In the nose of a robot's outer arm, a ball screw nut has to sit exactly above a second nut, over an open well 101 mm wide. Design what carries the upper one. The datum is the shaft's axis and the milled rim round the well; x points away from the elbow.

1. Rim: outer radius 62 mm in front of the axis; behind it two straight sides, from y ±49.5 to ±62, run on toward the elbow with the arm open between them; M4 threads at x −43, y ±54.5 and x 14, y ±53.7; Ø5 dowels at x −27, y ±54.5, standing 7 mm high.
2. Nut: its standing ring has a flange Ø64 × 6 mm with six Ø4.5 holes on Ø56, held by M4 × 12 screws from above. The flange's underside must lie 6 mm above the rim.
3. The turning part, Ø39.5, goes down through the middle and carries a Ø45 pulley below.
4. A sheet-metal foot ends at x −52.
5. Loads: 385 N along the shaft, and a downward blow of 4.4 J, through a urethane cushion, when the shaft lands on its stop.

What matters here is position: the two nuts share one shaft, and any offset makes it bind. So this is a milled 6061 plate, with the nut's seat and the dowel holes machined together.

The plate is 8 mm thick. A Ø64.03 seat, 2 mm deep, centres the nut's flange and sets it 6 mm above the rim. The six M4 threads go through those 6 mm, and the 12 mm screws fill them exactly after the 6 mm flange.

Two dowel holes of 5.03 mm, 109 mm apart, place the plate; four screws in 4.5 mm holes only hold it down. The stop's blow pushes the plate onto the rim, not against its screws.

The Ø47 bore clears the turning nut, and even the Ø45 pulley passes through it. The outline follows the nose's sides, at 61 mm radius in front of the axis and straight at y ±61 behind it, is cut off in front at x 38, and ends at x −51, 1 mm short of the sheet-metal foot.

The part in CadQuery (millimetres):

```python
"""Nut plate."""

import math
import cadquery as cq

CLEAR = {3: 3.4, 4: 4.5, 5: 5.5, 6: 6.6, 8: 9, 10: 11}
LEAD_IN = 0.5
SLIP = 0.03  # play of spigots and seats


def circle_of(d, count, start=0):
    return [(d / 2 * math.cos(a), d / 2 * math.sin(a)) for a in (math.radians(start + k * 360 / count) for k in range(count))]


def both_sides(*spots):
    return [(x, side * y) for x, y in spots for side in (1, -1)]


NUT_FLANGE = 64
NUT_HOLES = circle_of(56, 6)
DECK_Y = 54.5
NUT_PLATE_X0, NUT_PLATE_X1, NUT_PLATE_R, NUT_PLATE_T, NUT_PLATE_SEAT, NUT_PLATE_HOLE = -51, 38, 61, 8, 6, 47
NUT_PLATE_SCREWS, NUT_PLATE_DOWELS = both_sides((-43, DECK_Y), (14, 53.7)), both_sides((-27, DECK_Y))
PLATE_DOWEL_D = 5


def nut_plate_blank():
    half_angle = math.asin(NUT_PLATE_X1 / NUT_PLATE_R) / 2
    mid_x, mid_y = NUT_PLATE_R * math.sin(half_angle), NUT_PLATE_R * math.cos(half_angle)
    end_y = math.sqrt(NUT_PLATE_R**2 - NUT_PLATE_X1**2)
    return (
        cq.Workplane("XY")
        .moveTo(0, NUT_PLATE_R)
        .lineTo(NUT_PLATE_X0, NUT_PLATE_R)
        .lineTo(NUT_PLATE_X0, -NUT_PLATE_R)
        .lineTo(0, -NUT_PLATE_R)
        .threePointArc((mid_x, -mid_y), (NUT_PLATE_X1, -end_y))
        .lineTo(NUT_PLATE_X1, end_y)
        .threePointArc((mid_x, mid_y), (0, NUT_PLATE_R))
        .close()
        .extrude(NUT_PLATE_T)
        .edges("|Z")
        .filter(lambda e: abs(e.Center().x) > 1)
        .fillet(4)
    )


# the nut's seat, with its lead-in
plate = (
    nut_plate_blank()
    .faces(">Z")
    .workplane(origin=(0, 0, 0))
    .cboreHole(NUT_PLATE_HOLE, NUT_FLANGE + SLIP, NUT_PLATE_T - NUT_PLATE_SEAT)
    .faces(">Z")
    .edges(cq.selectors.RadiusNthSelector(1))
    .chamfer(LEAD_IN)
)

plate = (
    plate.faces(">Z")
    .workplane(origin=(0, 0, 0))
    .pushPoints(NUT_HOLES)
    .hole(4)
    .pushPoints(NUT_PLATE_SCREWS)
    .hole(CLEAR[4])
    .pushPoints(NUT_PLATE_DOWELS)
    .hole(PLATE_DOWEL_D + SLIP)
)

result = plate
```
